- Keeps water out between a plastic spigot and the steel casing that slides over it; IP55.
- The casing's bore is 28.4 x 44.4 mm with 0.8 mm corner radii. Its stamped edge passes over the seal once, during assembly. Over one of a product's three seals, three 4.1 mm rivet holes in the casing's walls pass as well.
- The spigot's groove is 3 mm wide, with a floor of 25.2 x 41.2 mm. The floor's two short sides fall away by 0.5° from their middle, for the mould.
- No movement after assembly. Ten years or more beside warm wires, indoors.
- 60,000 a year, three to a product.

The gap between groove floor and casing is (28.4 - 25.2) / 2 = 1.6 mm. A ring 2.0 mm thick there is squeezed by 0.4 mm, or 20 %, enough to seal without making the casing hard to push on. EPDM keeps its spring in long warm service.

The danger is the casing's steel edge, which could shave a square ring. So the rim is a ridge. Its crest is only 0.4 mm wide, at 29.2 x 45.2 mm, and both flanks slope down to 28.1 x 44.1 mm. That is smaller than the bore, so the edge of a centred casing lands on a ramp, and the ring can go in either way round. The edges of the rivet holes meet the same ramps, but a burr there could still cut the crest, so the holes must be deburred on the inside.

The ring is 2 mm wide in the 3 mm groove, which gives the squeezed rubber somewhere to go. The inside follows the groove's drafted floor, so the squeeze stays nearly even all round. It is compression moulded and parted near one end face, away from the sealing crest.

The model, in build123d:

```python
"""Casing seal."""

from math import radians, tan
from build123d import *

CASE_W, CASE_H, CASE_T, CASE_R = 30, 46, 0.8, 0.8
PLAY = 0.2
CASE_BORE = CASE_W - 2 * CASE_T, CASE_H - 2 * CASE_T
PLUG_W, PLUG_H = (size - 2 * PLAY for size in CASE_BORE)
DRAFT = 0.5
GLAND_DEEP = 1.4
BEAD, BEAD_CREST, BEAD_LEAD, SQUEEZE = 2, 0.4, 0.55, 0.4
GLAND = PLUG_W - 2 * GLAND_DEEP, PLUG_H - 2 * GLAND_DEEP


def drafted_section(w, h, r):
    """A rounded rectangle whose top and bottom fall away from the mould's parting."""
    low = h / 2 - w / 2 * tan(radians(DRAFT))
    with BuildSketch() as section:
        Polygon((w / 2, low), (0, h / 2), (-w / 2, low), (-w / 2, -low), (0, -h / 2), (w / 2, -low), align=None)
        fillet(section.vertices().filter_by(lambda v: abs(v.X) > 1), r)
    return section.sketch


def bead():
    """A plate that seals in a casing; both flanks of its rim are ramps for the casing's edge."""
    with BuildPart() as plate:
        for z, low in ((-BEAD, BEAD_LEAD), (-BEAD_CREST, 0), (BEAD_CREST, 0), (BEAD, BEAD_LEAD)):
            with BuildSketch(Plane.XY.offset(z / 2)):
                RectangleRounded(*[size + 2 * (SQUEEZE - low) for size in CASE_BORE], CASE_R + SQUEEZE - low)
        loft(ruled=True)
    return plate.part


with BuildPart() as seal:
    add(bead())
    with BuildSketch():
        add(drafted_section(*GLAND, 0.5))
    extrude(amount=BEAD, both=True, mode=Mode.SUBTRACT)

result = seal.part
```
